- Carries the base eye of a small hydraulic cylinder on its pin, and keeps the eye central between two walls.
- Datum: the middle plane. The walls' inner faces lie 14.5 mm to each side.
- The eye fills 3.5 mm to each side of the middle and is bored 7 mm.
- The pin is 4.96 mm thick, of stainless steel, and does not turn.
- Beside the eye, the end of the cylinder's body lies only 4.5 mm from the pin's axis.
- Load up to 530 N across the pin; the cylinder rocks 17 degrees.
- Gritty surroundings, occasional grease. 300 a year.

A short bush in the eye would load the pin at its middle, with about 300 MPa of bending, too much for soft stainless. So the sleeve runs nearly from wall to wall, 28.6 mm long with 0.2 mm free at each end. It then takes roughly half the bending, centres the eye, and brings the bearing pressure down to 530 / (5 × 28.6) = 3.7 MPa.

Brass C360 runs well on a greased stainless pin and turns fast. The outside has three steps. A collar of 8.5 mm, 10.8 mm long, stops against the eye and sets the position; it clears the cylinder's end by 0.25 mm. Next comes the press seat, 7.03 mm over the eye's 7 mm width. The last 10.8 mm is eased to 6.8 mm, so it slides through the eye and only the seat has to be pressed. The 5 mm bore is reamed in the same holding as the outside. Pressing closes it by about 0.017 mm under the seat, nearly half of the pin's 0.04 mm play, so it is reamed to 5 mm once more in the eye.

The part in CadQuery (millimetres):

```python
"""Sleeve. Z runs along the pin from the collar's outer end; the brief's middle plane lies at z = 14.3."""

import cadquery as cq

PRESS = 0.03
EDGE = 0.3                       # lead-in chamfer
PIN_D = 5
SLEEVE_D = 7
SIDE_IN = 14.5
END_PLAY = 0.2                   # a side, between the two walls
SLEEVE_HALF = SIDE_IN - END_PLAY
SLEEVE_COLLAR_D = 8.5
EASED_D = 6.8
BALL_FLATS = 7


def collared(collar_d, collar, tight, eased):
    """The section of a sleeve for a linkage pin: so long a collar, a press seat and an eased end, up from z = 0."""
    seat, end = collar + tight, collar + tight + eased
    return [
        (PIN_D / 2, 0),
        (collar_d / 2 - EDGE, 0),
        (collar_d / 2, EDGE),
        (collar_d / 2, collar),
        ((SLEEVE_D + PRESS) / 2, collar),
        ((SLEEVE_D + PRESS) / 2, seat),
        (EASED_D / 2, seat + EDGE),
        (EASED_D / 2, end - EDGE),
        (EASED_D / 2 - EDGE, end),
        (PIN_D / 2 + 0.2, end),
        (PIN_D / 2, end - 0.2),
    ]


SLEEVE = collared(SLEEVE_COLLAR_D, SLEEVE_HALF - BALL_FLATS / 2, BALL_FLATS, SLEEVE_HALF - BALL_FLATS / 2)

result = cq.Workplane("XZ").polyline(SLEEVE).close().revolve(360, (0, 0), (0, 1))
```
